This hub joins a spinning weapon bar to its upper bearing and its drive pulley; one is needed a year, as light as strength allows. Heights are from the rotor's mid-plane: the bar is a channel open upward, 63.5 mm between flanges that end at 33.1 mm, its web from -5 to 1.35 mm with a 50 mm bore, chamfered 0.8 mm at the top, and four 11 mm holes on 84 x 34 mm; below it, a lower hub with a 49.5 mm socket down to -70 mm must be kept in line. The pulley has a 75 mm bore, chamfered 0.8 mm, six 9 mm holes on a 94 mm circle and its underside at 70 mm, while the bearing's 62 mm outer ring backs against 82.25 mm, with a 62 x 7 mm seal ending at 109 mm. A fixed tube of 38.1 mm passes through, the drive gives 100 N m, and a blow puts 22 kN sideways on the bearing.

Bearing alignment governs this piece, so it is turned from one bar of 42CrMo4, and the bearing's seat is bored true to the spigot. The 49.45 mm spigot runs through the bar to -70 mm, and its length keeps the lower hub straight.

The foot is 112 mm across and 14 mm thick, milled to 62.5 mm so that it fits between the bar's flanges, with four M10 threads. A second 112 mm flange carries the pulley on six M8 threads, and a 74.9 mm seat centres it.

The neck is 62 mm outside, to stand between the bar's flanges, and 53 mm inside, to save mass. The blow acts about 81 mm above it: 22 kN x 81 mm / 10,900 mm³ = 164 MPa. The drive torque adds only 5 MPa. Higher up, a 67 mm chamber leaves walls of about 4 to 4.6 mm, where the lever is shorter. The 40 mm bore clears the fixed tube by about 1 mm all round.

The model, in build123d:

```python
"""Upper hub. Its foot lies between the bar's flanges. Its long spigot passes through the bar, and holds the lower hub in line."""

import math
from build123d import *

LEAD_IN = 0.8
ROOT_R = 0.4
CORNER_R = 3
PRESS_FIT = 0.05
BAR_W = 76.2
BAR_T = 6.35
BAR_Z = -5
CHANNEL_PLAY = 0.5
HUB_D = 76.2
HUB_END_Z = 109
BELT_Z = 82
PULLEY_W = 24
SPOKES = 3
PULLEY_BORE, PULLEY_BOLTS, PULLEY_M, HUB_FLANGE_D, HUB_FLANGE_T = 75, 94, 8, 112, 10
CUP_D = 62
TAPER_T = 17.25
CONE_Z = 99.5
HUB_BORE, SPIGOT_D, SPIGOT_FIT, SPIGOT_Z, NECK_D, NECK_Z = 40, 49.5, 0.05, -70, 62, (34, 41)
RELIEF_D, RELIEF_Z = 53, 16  # leaves an edge of the cup free for a drift
UPPER_CHAMBER = (67, 46, 76)
HUB_BOLT_GRID = (84, 34)
HUB_M = 10
FOOT_T = 14
BAR_INSIDE = BAR_W - 2 * BAR_T - 2 * CHANNEL_PLAY
FOOT_Z = BAR_Z + BAR_T + FOOT_T
PULLEY_Z = BELT_Z - PULLEY_W / 2
UP = (Align.CENTER, Align.CENTER, Align.MIN)
SIDES = (-1, 1)


def outline(*corners, on=Plane.XY):
    """A polygon. A third number rounds that corner, or chamfers it if negative."""
    with BuildSketch(on) as shape:
        Polygon(*[corner[:2] for corner in corners], align=None)
        for x, y, *edge in corners:
            if edge:
                vertex = shape.vertices().sort_by_distance((x, y, 0))[0]
                fillet(vertex, edge[0]) if edge[0] > 0 else chamfer(vertex, -edge[0])
    return shape.sketch


def half_section(*corners):
    """Corners (radius, height) of a round piece."""
    return outline(*corners, on=Plane.XZ)


def grid(dx, dy, x=0, y=0):
    return [(x + i * dx / 2, y + j * dy / 2) for j in SIDES for i in SIDES]


def circle_of(d, count, start=0):
    turns = [math.radians(start + 360 * k / count) for k in range(count)]
    return [(d / 2 * math.cos(a), d / 2 * math.sin(a)) for a in turns]


HUB_BOLTS = grid(*HUB_BOLT_GRID)
PULLEY_SCREWS = circle_of(PULLEY_BOLTS, 2 * SPOKES)


def chamber(bore, d, low, high):
    """Corners of a chamber in a bore of this radius, from its upper lip to its lower."""
    return [(bore, high, -LEAD_IN), (d / 2, high, CORNER_R), (d / 2, low, CORNER_R), (bore, low, -LEAD_IN)]


bore, cup, spigot, seat, rim = HUB_BORE / 2, (CUP_D - PRESS_FIT) / 2, (SPIGOT_D - SPIGOT_FIT) / 2, PULLEY_BORE / 2 - SPIGOT_FIT, HUB_FLANGE_D / 2
web, flange, shoulder = BAR_Z + BAR_T, PULLEY_Z - HUB_FLANGE_T, CONE_Z - TAPER_T
with BuildPart() as hub:
    revolve(half_section((bore, SPIGOT_Z, -LEAD_IN), (spigot, SPIGOT_Z, -LEAD_IN), (spigot, web, 2 * ROOT_R), (rim, web, -LEAD_IN), (rim, FOOT_Z, -LEAD_IN), (NECK_D / 2, FOOT_Z, CORNER_R),
                         (NECK_D / 2, NECK_Z[0], CORNER_R), (HUB_D / 2, NECK_Z[1]), (HUB_D / 2, flange, CORNER_R), (rim, flange, -LEAD_IN), (rim, PULLEY_Z, -LEAD_IN), (seat, PULLEY_Z, ROOT_R),
                         (seat, HUB_END_Z, -LEAD_IN), (cup, HUB_END_Z, -LEAD_IN), (cup, shoulder, ROOT_R), (RELIEF_D / 2, shoulder, -LEAD_IN),
                         *chamber(RELIEF_D / 2, *UPPER_CHAMBER), (RELIEF_D / 2, RELIEF_Z, CORNER_R), (bore, RELIEF_Z, -LEAD_IN)), Axis.Z)
    with Locations(*[(0, s * (BAR_INSIDE + rim) / 2, web) for s in SIDES]):  # flats
        Box(HUB_FLANGE_D, rim, FOOT_T + CORNER_R, align=UP, mode=Mode.SUBTRACT)
    with Locations(*[(x, y, web) for x, y in HUB_BOLTS]):
        Cylinder(HUB_M / 2, FOOT_T, align=UP, mode=Mode.SUBTRACT)
    with Locations(*[(x, y, PULLEY_Z) for x, y in PULLEY_SCREWS]):
        Hole(PULLEY_M / 2, HUB_FLANGE_T + CORNER_R)

result = hub.part
```
